The closing member of a quarter-turn fuel cock turns about a vertical axis between two PTFE seats and opens a straight 38 mm passage. From its centre, each seat touches it on a band of 30 mm spherical radius, between 40.5 and 43.4 mm diameter round the pipe axis. It is driven from above by a tongue 5.85 mm wide and 13.7 mm long, whose foot is 25 mm up, with up to 12 N m. When shut it must be free to slide along the pipe, pushed by as much as 1.83 kN. A small spring in the tongue reaches down to 24 mm and must make electrical contact. The chamber round it is 64 mm across, and fuel there must never be shut off from the line. It should be light and wear well; 1,500 a year.

Light and hard-wearing means 6061-T6, turned from thick tube, then hard anodised and lapped where the seats rub.

The sphere is 60 mm and the port 38 mm. Flats 45 mm apart end the port, and their outer edges are rounded 1 mm so that they do not cut the PTFE. When shut, the true sphere still runs about 0.8 mm past the seat's band.

A 6 mm slot crosses the top at right angles to the port. It therefore lies along the pipe when shut, and the ball can slide on the tongue. The slot's floor, 24 mm up, leaves 5 mm of metal over the port. It is masked during anodising so that the spring touches bare aluminium.

A 3 mm vent runs from one blank side into the port and joins chamber and line in both positions. Its mouth is countersunk to 4 mm to spare the seats.

CAD program (FreeCAD, mm):

```python
"""Ball. The port lies along X, the drive slot crosses it on top, and the vent goes through the side that faces the inlet when shut."""

import math

import FreeCAD as App
import Part
from FreeCAD import Vector

BORE = 38
BALL_D, BALL_L, PORT_R = 60, 45, 1
DRIVE_W, DRIVE_FLOOR = 6, 24
VENT_D, VENT_MOUTH_D = 3, 4  # joins the chamber to the line, open or shut, so that no fuel is trapped

rim_r = math.sqrt((BALL_D / 2) ** 2 - (BALL_L / 2) ** 2)

p1 = Vector(-BALL_L / 2, BORE / 2, 0)
p2 = Vector(BALL_L / 2, BORE / 2, 0)
p3 = Vector(BALL_L / 2, rim_r, 0)
p4 = Vector(-BALL_L / 2, rim_r, 0)
profile = Part.Wire([
    Part.LineSegment(p1, p2).toShape(),
    Part.LineSegment(p2, p3).toShape(),
    Part.Arc(p3, Vector(0, BALL_D / 2, 0), p4).toShape(),
    Part.LineSegment(p4, p1).toShape(),
])
ball = Part.Face(profile).revolve(Vector(0, 0, 0), Vector(1, 0, 0), 360)

rims = [
    e for e in ball.Edges
    if isinstance(e.Curve, Part.Circle) and abs(e.Curve.Radius - rim_r) < 1e-6
]
ball = ball.makeFillet(PORT_R, rims)

drive = Part.makeBox(
    DRIVE_W, BALL_D, BALL_D, Vector(-DRIVE_W / 2, -BALL_D / 2, DRIVE_FLOOR)
)
ball = ball.cut(drive)

vent_start = Vector(0, -BALL_D / 2, 0)
vent = Part.makeCylinder(VENT_D / 2, BALL_D / 2, vent_start, Vector(0, 1, 0))
# 90 degree countersink, as deep as its mouth radius
vent_mouth = Part.makeCone(VENT_MOUTH_D / 2, 0, VENT_MOUTH_D / 2, vent_start, Vector(0, 1, 0))
ball = ball.cut(vent).cut(vent_mouth)

result = ball
Part.show(result)
```
